Background: the outer end of a rod's pivot is open after assembly and has to be shut against cardboard dust, with the grease kept in. There are three on every robot, 1,500 a year.

- The cast-iron boss is 82 mm across and bored to 61.95 mm.
- Measured inward from the boss's face, the head of an M10 screw, 16 mm across, begins at 3 mm, and a 45 mm washer at 13 mm. Neither may be touched.
- Grease pressure behind the closure stays below 0.35 bar, thanks to a relief valve.
- No threads are available in the boss.

Grease pushes on the cap with only 0.035 × 3,019 = 106 N, so a press fit will do. The spigot is 62.03 mm across, 0.08 mm over the bore, and 6 mm deep with a 4 mm wall. Squeezing that wall gives a grip of roughly 1 kN, about ten times the push.

The spigot has to be hollow. A solid one would reach 6 mm into the bore and strike the screw's head, which begins at 3 mm. The recess goes 2 mm past the boss's face into the cap, leaving 5 mm over the head and a 3 mm top.

Outside, a 78 mm rim 5 mm high stops against the boss and stays 2 mm inside its edge. Aluminium 6061 turns quickly from a sawn disc and doesn't rust where the paint is scraped.

The part in FreeCAD (millimetres):

```python
"""Rod cap."""

import FreeCAD as App
import Part
from FreeCAD import Vector

PRESS = 0.08
RING_FIT = 0.05  # the seat of a bearing's outer ring is so much under its size: ISO P7
ROD_BOSS = 82

outer = ROD_BOSS - 4
bore = 62  # outer diameter of the ISO 355 taper roller bearing 32007
height = 5

spigot = (bore - RING_FIT + PRESS) / 2

# Half the section, through (radius, z)
points = [
    (0, height - 3),
    (bore / 2 - 4, height - 3),
    (bore / 2 - 4, -6),
    (spigot - 1, -6),
    (spigot, -6 + 1),
    (spigot, 0),
    (outer / 2 - 1, 0),
    (outer / 2, 1),
    (outer / 2, height - 1.5),
    (outer / 2 - 1.5, height),
    (0, height),
]
section = Part.Face(Part.makePolygon([Vector(r, 0, z) for r, z in points + points[:1]]))
cap = section.revolve(Vector(0, 0, 0), Vector(0, 0, 1), 360)

result = cap
Part.show(result)
```
